- Carries the tyre of a powered wheelchair's drive wheel and bolts to the gearbox output. 300 a year.
- Output flange: 44.95 mm diameter, flat face, three M6 threads on a 32 mm circle.
- Tyre: solid foam, 236 mm outside and 55 wide, with a grooved seat for a 178 mm rim. The groove is 2 mm deep, 10 wide at its floor and 14 at its mouth. Its middle plane lies 16 mm inboard of the flange's face.
- The gearcase stands inside the wheel: 128 mm diameter up to 24 mm from the flange's face, 110 mm up to 18, and 44 mm up to 10.
- Load: 520 N at rest, three times that at a kerb, and 30 N m of peak torque.
- Used outdoors in rain, and wiped with disinfectant. The wheel must come off with a hex key.

The gearcase has to sit inside the wheel, so the rim is a deep cup: a 44 mm wide ring with its spokes at the outer face. I turn it from a slug of 6061 and mill the spokes, since 300 a year won't carry a casting die.

The tyre seat is 178 mm across, with a ring 2 mm high round its middle that fits the tyre's groove and keeps it from walking off sideways. Behind the spokes the wall is 4.5 mm.

A recess 45 mm wide and 2 mm deep centres the rim on the flange, so the three M6 screws only clamp. Their countersunk heads lie flush in the hub.

Five forked spokes make ten prongs, each about 6 mm wide and 8 thick. At the hub, 30 N m gives each about 30/0.0295/10 = 100 N, which is little. A kerb is harder on them: 3 x 520 = 1560 N at the tyre's middle, 18 mm inboard of the spokes' own, bends them with 28 N m. If the two prongs of the lowest spoke took it all, each would have 14 N m on 6 x 8²/6 = 64 mm³, or 220 MPa, and 16 MPa of thrust. 6061-T6 yields at 276, and the ring passes part of the load to the other spokes, so they hold. The openings' corners have 3 mm radii, for the cutter and against cracks.

CAD program (build123d, mm):

```python
"""Wheel rim. z points outward from the ring's inboard edge; the output flange's face lies at z = 38."""

import math
from collections import namedtuple
from build123d import *

BEAD_H, BEAD_W = 2, 10  # a ring round each rim keeps its tyre on
RIM_R, RIM_INNER_R, RIM_W, SPOKE_T, SPOKES = 89, 81, 44, 8, 5
RIM_WALL = 4.5  # behind the spokes
RIM_HUB_R, RIM_HUB_RISE, FLANGE_D, WHEEL_SCREW_R, RIM_PILOT = 29, 2, 45, 16, 2
SPOKE_BAR = [(26, 3), (47, 12), (83, 10), (83, 16), (46, 18), (24, 9)]  # one prong of a forked spoke
PITCH = {3: 0.5, 4: 0.7, 5: 0.8, 6: 1, 8: 1.25}
CLEAR = {3: 3.4, 4: 4.5, 5: 5.5, 6: 6.6, 8: 9}
PZ = (0, 0, 1)
NZ = (0, 0, -1)


def polar(r, angle, start=(0, 0)):
    return (start[0] + r * math.cos(math.radians(angle)), start[1] + r * math.sin(math.radians(angle)))


def heading(a, b):
    return math.degrees(math.atan2(b[1] - a[1], b[0] - a[0]))


def closed(arcs):
    """A face from (start, middle, end) arcs, joined by straight lines."""
    edges = []
    for (a, m, b), after in zip(arcs, arcs[1:] + arcs[:1]):
        if math.dist(a, b) > 1e-6:
            edges.append(Edge.make_three_point_arc(a, m, b))
        if math.dist(b, after[0]) > 1e-6:
            edges.append(Edge.make_line(b, after[0]))
    face = Face(Wire(edges))
    return face if face.normal_at().Z > 0 else -face


def rounded(corners):
    """A polygon of (x, y) or (x, y, corner radius)."""
    arcs = []
    for before, here, after in zip(corners[-1:] + corners[:-1], corners, corners[1:] + corners[:1]):
        r, come = (here[2] if len(here) > 2 else 0), heading(before, here)
        turn = (heading(here, after) - come + 180) % 360 - 180
        side = math.copysign(90, turn)
        start = polar(-r * math.tan(math.radians(abs(turn) / 2)), come, here)
        centre = polar(r, come + side, start)
        arcs.append((start, polar(r, come - side + turn / 2, centre), polar(r, come - side + turn, centre)))
    return closed(arcs)


def raise_up(outline, z0, z1, mode=Mode.ADD):
    """Extrudes an outline from z0 to z1 in the part being built."""
    extrude(Pos(0, 0, z0) * outline, amount=z1 - z0, dir=PZ, mode=mode)


def spin(profile, mode=Mode.ADD):
    """Revolves (radius, z) corners about z in the part being built."""
    revolve(Plane.XZ * rounded(profile), Axis.Z, mode=mode)


Drilled = namedtuple("Drilled", "at way d depth fit blind sink")


def plain(at, way, d, depth, sink=0, blind=False):
    return Drilled(at, way, d, depth, "drill", blind, sink)


def drill(holes):
    """Cuts a table of holes in the part being built; threads are drawn at their major diameter."""
    tools = []
    for h in holes:
        r = h.d / 2
        mouth = [(h.sink / 2, 0), (r, h.sink / 2 - r)] if h.sink else [(r, 0)]
        end = [(0, h.depth)]
        if h.blind and h.fit == "tap":
            core, deep = r - PITCH[h.d] / 2, h.depth + 2 * PITCH[h.d]
            end = [(core, h.depth), (core, deep), (0, deep + 0.6 * core)]
        elif h.blind and h.fit in ("drill", "ream"):
            end = [(0, h.depth + 0.6 * r)]
        section = Plane.XZ * rounded([(0, 0), *mouth, (r, h.depth), *end])
        tools.append(Plane(h.at, z_dir=h.way) * Solid.revolve(section, 360, Axis.Z))
    add(tools, mode=Mode.SUBTRACT)


def bead(r):
    """The top and the foot of one flank of the ring round a rim, from its middle."""
    return [(r + BEAD_H, BEAD_W / 2), (r, BEAD_W / 2 + BEAD_H)]


WHEEL_SCREWS = [polar(WHEEL_SCREW_R, 120 * k) for k in range(3)]
RIM_TOP = RIM_W + RIM_HUB_RISE
RIM_BEAD = [(r, RIM_W / 2 + way * z) for way in (-1, 1) for r, z in bead(RIM_R)[::way]]
RIM_PROFILE = [(RIM_R - RIM_WALL, 0), (RIM_R - 1, 0), (RIM_R, 1), *RIM_BEAD, (RIM_R, RIM_W - 1), (RIM_R - 1, RIM_W), (RIM_HUB_R, RIM_W), (RIM_HUB_R - 2, RIM_TOP), (0, RIM_TOP),
               (0, RIM_W - SPOKE_T + RIM_PILOT), (FLANGE_D / 2, RIM_W - SPOKE_T + RIM_PILOT), (FLANGE_D / 2, RIM_W - SPOKE_T), (RIM_INNER_R, RIM_W - SPOKE_T),
               (RIM_R - RIM_WALL, RIM_W - SPOKE_T - 4)]
RIM_HOLES = [plain((x, y, RIM_TOP), NZ, CLEAR[6], SPOKE_T, 13.5) for x, y in WHEEL_SCREWS]

with BuildSketch() as openings:
    Circle(RIM_INNER_R - 0.5)
    Circle(RIM_HUB_R + 0.5, mode=Mode.SUBTRACT)
    for k in range(SPOKES):
        for way in (-1, 1):
            add(Rot(0, 0, 18 + k * 360 / SPOKES) * rounded([(x, way * y) for x, y in SPOKE_BAR]), mode=Mode.SUBTRACT)
    fillet(openings.vertices(), 3)
with BuildPart() as rim:
    spin(RIM_PROFILE)
    raise_up(openings.sketch, RIM_W - SPOKE_T - 1, RIM_TOP, Mode.SUBTRACT)
    drill(RIM_HOLES)

result = rim.part
```
